Between a robot's elbow and its forearm reducer, this part holds the reducer and encloses a greased gear pair. Measure forward from the elbow's face; angles are from the zero block, seen from the front.

- Elbow: spigot 157.9 mm, 6 mm high; eight M5 on 172 mm from 22.5°; 5 mm dowel at 87 mm radius, 45°.
- Reducer: seat at 60 mm, body 115 mm across and 32.5 mm deep, flange 147 mm, twelve M5 on 132 mm from 7.5°.
- Inside, a pinion reaches 74.3 mm from the axis, up to 21 mm forward.
- Zero block, 14 mm wide: two M3 at 44 and 53 mm, on a flat 91.9 mm from the axis.
- Two M8 × 1 grease ports at 16 mm, −45° and −90°.
- Load: 800 N m bending, 208 N m torque. Both joints must hold grease.
- Every gram is carried by the arm; 400 a year.

Everything here is round about one axis, so the part is turned from thick 6061-T6 tube. At 400 a year that saves a pattern, and the metal has no pores for grease to seep through.

The rear bore is 158 mm, to fit the elbow's spigot. It runs 25 mm deep and clears the pinion by 4.7 mm. Ahead of it the bore drops to 115 mm and centres the reducer's body. Each bore has an O-ring groove.

The long M5 screws pass through from the front, with their heads bearing 19 mm below the reducer's seat. Their 172 mm circle lies outside the reducer's flange, so they can be tightened with the reducer in place. Bending puts 4 × 800 / (8 × 0.172) = 2.3 kN on the most loaded one, well below an M5's preload in grade 12.9.

Outside, the part is 190 mm across and steps to 185 mm. A flat 0.6 mm deep seats the zero block.

The part in CadQuery (millimetres):

```python
"""J4 housing. z runs forward along its axis, with the elbow's face at z = 112; x points to the zero block."""

import math
import cadquery as cq


def polar(radius, angle):
    return radius * math.cos(math.radians(angle)), radius * math.sin(math.radians(angle))


LEAD = 0.8
EDGE_BREAK = 0.4  # chamfer on the cut edges that a hand meets

PLATE_X = 112
J4_SEAT_X = 172
J4_SPIGOT_D = 158
J4_BODY_D = 115
J4_ROOM_X, J4_NECK = 137, (185, 141)
J4_HOUSING_OUT = [
    (95 - LEAD, PLATE_X),
    (95, PLATE_X + LEAD),
    (95, J4_NECK[1] - EDGE_BREAK),
    (95 - EDGE_BREAK, J4_NECK[1]),
    (J4_NECK[0] / 2, J4_NECK[1]),
    (J4_NECK[0] / 2, J4_SEAT_X - 1.2),
    (J4_NECK[0] / 2 - 1.2, J4_SEAT_X),
]
J4_HOUSING_IN = [
    (J4_SPIGOT_D / 2 + LEAD, PLATE_X),
    (J4_SPIGOT_D / 2, PLATE_X + LEAD),
    (J4_SPIGOT_D / 2, J4_ROOM_X),
    (J4_BODY_D / 2, J4_ROOM_X),
    (J4_BODY_D / 2, J4_SEAT_X - LEAD),
    (J4_BODY_D / 2 + LEAD, J4_SEAT_X),
]
J4_GROOVE, J4_UNIT_GROOVE = (J4_SPIGOT_D + 3, PLATE_X + 2, PLATE_X + 4.6), (J4_BODY_D + 3, J4_SEAT_X - 6, J4_SEAT_X - 3.4)
J4_MARK = 67.5  # x points to the zero block
ZERO_BLOCK, ZERO_FLAT = (32, 14, 5), 0.6  # length, width, thickness; depth of the flat under it
ZERO_BLOCK_SEAT = cq.Plane(origin=(J4_NECK[0] / 2 - ZERO_FLAT, 0, 180), xDir=(0, 0, -1), normal=(1, 0, 0))


def groove(root, low, high):
    return cq.Workplane("XY", origin=(0, 0, low)).circle(root / 2).extrude(high - low)


def grease_hole(angle):
    return cq.Workplane("YZ", origin=(78, 0, 128)).circle(4).extrude(20).rotate((0, 0, 0), (0, 0, 1), angle)


seat = cq.Workplane("XY", origin=(0, 0, J4_SEAT_X))
plate = cq.Workplane("XY", origin=(0, 0, PLATE_X))
block = cq.Workplane(ZERO_BLOCK_SEAT)

housing = (
    cq.Workplane("XZ")
    .polyline([*J4_HOUSING_OUT, *reversed(J4_HOUSING_IN)])
    .close()
    .revolve(360, (0, 0, 0), (0, 1, 0))
    .cut(groove(*J4_GROOVE))
    .cut(groove(*J4_UNIT_GROOVE))
)

# flat under the zero block
housing = housing.copyWorkplane(block).rect(2 * ZERO_BLOCK[0], 2 * ZERO_BLOCK[1]).cutBlind(2 * ZERO_FLAT)

# housing screws and their dowel
housing = housing.copyWorkplane(seat).polarArray(172 / 2, -J4_MARK, 360, 8).cboreHole(5.5, 9.5, 19)
housing = housing.copyWorkplane(plate).pushPoints([polar(87, 112.5 - J4_MARK)]).circle(5 / 2).cutBlind(9)

# M5 threads for the reducer's flange
housing = housing.copyWorkplane(seat).polarArray(132 / 2, 15 - J4_MARK, 360, 12).hole(5, 11)
housing = housing.copyWorkplane(seat).polarArray(132 / 2, 15 - J4_MARK, 360, 12).hole(4.2, 13.4)

# M3 threads for the zero block
housing = housing.copyWorkplane(block).pushPoints([(15, 0), (24, 0)]).hole(3, 8)
housing = housing.copyWorkplane(block).pushPoints([(15, 0), (24, 0)]).hole(2.5, 9.5)

# grease holes, M8 x 1
for angle in (-45, -90):
    housing = housing.cut(grease_hole(angle))

result = housing
```
